The sealed electrics case of our pool robot has a flat lid, and I need the seal between the two. It must hold at 4 m depth (0.4 bar outside) and survive a dealer opening the case once or twice.

The case has a groove 3.6 mm wide and 2.0 mm deep, and the lid comes down flat onto the rim beside it. Measured at its inner edge the groove is a rounded rectangle, 232.8 x 97.8 mm, with corner radii of 5.4, 23.4, 23.4 and 15.4 mm in order round the case, beginning and ending on the same short side. Screws pull the lid down at most 55 mm apart. Outside is chlorinated water; inside, the gearmotor may leave a trace of grease. It gets laid in by hand on the line, 20,000 times a year.

The lid stops on the rim, so the groove's 2.0 mm fixes the squeezed height, and I only choose how much rubber goes in. A section 2.6 mm high is squeezed by 0.6 mm, or 23 %: enough to allow for some bowing of the lid between screws.

Rubber changes shape but not volume, so it needs room sideways. At 2.2 mm wide the section fills 5.7 of the groove's 7.2 mm², about four fifths, with 0.7 mm free on each side. A wider one could fill the groove and hold the lid up.

A cord cut to length would leave a joint, and that is where it would leak. I have it pressed as an endless ring in the groove's own outline, so it drops in without stretching, even at the 5.4 mm corner. Nitrile stands both the water and the grease. The mould parts at half the height.

The model, in build123d:

```python
"""Case gasket. The lid squeezes it by 23 %; it fills four fifths of its groove."""

import math
from build123d import *

DRAFT = 1.0
CASE_PLAN = [(-109, 9, 4), (121, 9, 22), (121, 104, 22), (-109, 104, 14)]


def spot(axis, u, v, h):
    """The point at h along an axis; u and v are the other two coordinates in their order."""
    return Vector({"x": (h, u, v), "y": (u, h, v), "z": (u, v, h)}[axis])


def outline(corners, h=0, axis="z", grow=0):
    """A closed wire through corners (u, v) or (u, v, radius), moved outward by grow."""
    points = [Vector(*c[:2]) for c in corners]
    turn = math.copysign(1, sum(a.cross(b).Z for a, b in zip(points, points[1:] + points[:1])))
    runs = []
    for k, here in enumerate(points):
        come, go = (here - points[k - 1]).normalized(), (points[(k + 1) % len(points)] - here).normalized()
        bend = math.atan2(come.cross(go).Z, come.dot(go))
        out = Vector(come.Y + go.Y, -come.X - go.X).normalized() * turn
        here += out * (grow / math.cos(bend / 2))
        convex = math.copysign(1, bend * turn)
        if len(corners[k]) > 2 and corners[k][2] and abs(bend) > 1e-4:
            r = max(corners[k][2] + grow * convex, 0.2)
            reach = r * math.tan(abs(bend) / 2)
            run = [here - come * reach, here - out * (convex * r * (1 / math.cos(bend / 2) - 1)), here + go * reach]
        else:
            run = [here]
        runs.append([spot(axis, p.X, p.Y, h) for p in run])
    edges = []
    for run, following in zip(runs, runs[1:] + runs[:1]):
        edges += [Edge.make_three_point_arc(*run)] if len(run) > 1 else []
        edges.append(Edge.make_line(run[-1], following[0]))
    return Wire(edges)


def slope(length, draft):
    return abs(length) * math.tan(math.radians(draft))


def slab(corners, start, end, axis="z", draft=DRAFT, grow=0):
    """An outline extruded from start to end; it narrows on the way by its draft."""
    if not draft:
        return Solid.extrude(Face(outline(corners, start, axis, grow)), spot(axis, 0, 0, end - start))
    return Solid.make_loft([outline(corners, start, axis, grow), outline(corners, end, axis, grow - slope(end - start, draft))], ruled=True)


def case_band(inner, outer, start, end):
    return slab(CASE_PLAN, start, end, draft=0, grow=outer).cut(slab(CASE_PLAN, start - 1, end + 1, draft=0, grow=inner))


GROOVE = (1.4, 5)
GROOVE_DEPTH = 2

with BuildPart() as gasket:
    add(case_band(GROOVE[0] + 0.7, GROOVE[1] - 0.7, 0, GROOVE_DEPTH + 0.6))

result = gasket.part
```
